Please design the water line that cools a 300 W generator, which sheds 200 W as heat, through the aluminium plate under it. The tool supplies 3 l/min at up to 4 bar from a copper and brass loop.

Datum, mm: X from the case front, Y from the tube axis, Z0 the plate's top. The generator covers X15 to 155, Y-125 to -57, and its M4 screws go 12.5 deep at X20/78/136, Y-120/-62. Both ends face the rear and enter 10 mm solder cups: the supply at X223, Y-106, the return at X167, Y-80, both at Z-5.5. Nothing may stand above Z0. Keep out of X below 20, of Y above -42, and of the air passages beyond X155 at Y above -65. The plate is 18 thick. We build 150 a year.

One length of soft copper tube, 10 x 1 mm, suits the loop and has no joint under the generator. At 4 bar its wall sees 0.4 x 8 / 2 = 1.6 MPa, and 3 l/min moves through the 8 mm bore at 1 m/s.

The two ends are only 26 mm apart. A plain U between them would need a 13 mm bend radius, 1.3 diameters, which flattens a tube like this unless a mandrel holds it open. I turn at 28 mm instead, which brings the pipe back at Y-50, and then step it over to Y-80 with two 45 degree bends. The wide loop passes between the screw holes. It does put less pipe under the generator, about 228 mm against 271 mm for a plain U that reaches as far forward, because the return runs outside the base from X36 to X103. There the heat has to cross the aluminium to a pipe whose axis lies up to 7 mm beyond the generator's edge.

All bends share the 28 mm radius and lie in one plane, so one former makes the part and it drops into a milled groove from above. The top of the tube ends 0.5 mm below the plate's face, clear of the generator.

CAD program (build123d, mm):

```python
"""Water pipe. Its axis lies in z = 0, which is Z-5.5 from the plate's top; x and y are the brief's."""

from build123d import *

LENGTH = 235
PIPE_D = 10
PIPE_WALL = 1
PIPE_R = 28
WATER_IN_Y = -106
WATER_OUT_Y = -80
LOOP_X, JOG_X = 55, 96
JOG = WATER_IN_Y + 2 * PIPE_R - WATER_OUT_Y
BAY_X = 177
ADAPTER_L = 20
ADAPTER_CUP = 8
ADAPTERS = [(LENGTH, WATER_IN_Y), (BAY_X + 2, WATER_OUT_Y)]
PIPE_ENDS = [(x - ADAPTER_L + ADAPTER_CUP, y) for x, y in ADAPTERS]


def pipe_way():
    with BuildLine() as way:
        leg = Line(PIPE_ENDS[0], (LOOP_X, WATER_IN_Y))
        loop = JernArc(leg @ 1, leg % 1, PIPE_R, -180)
        FilletPolyline(loop @ 1, (JOG_X, WATER_OUT_Y + JOG), (JOG_X + JOG, WATER_OUT_Y), PIPE_ENDS[1], radius=PIPE_R)
    return way.wire()


PIPE_MOUTH = Plane(PIPE_ENDS[0], x_dir=(0, 1, 0), z_dir=(1, 0, 0))

with BuildPart() as pipe:
    with BuildSketch(PIPE_MOUTH):
        Circle(PIPE_D / 2)
        Circle(PIPE_D / 2 - PIPE_WALL, mode=Mode.SUBTRACT)
    sweep(path=pipe_way())

result = pipe.part
```
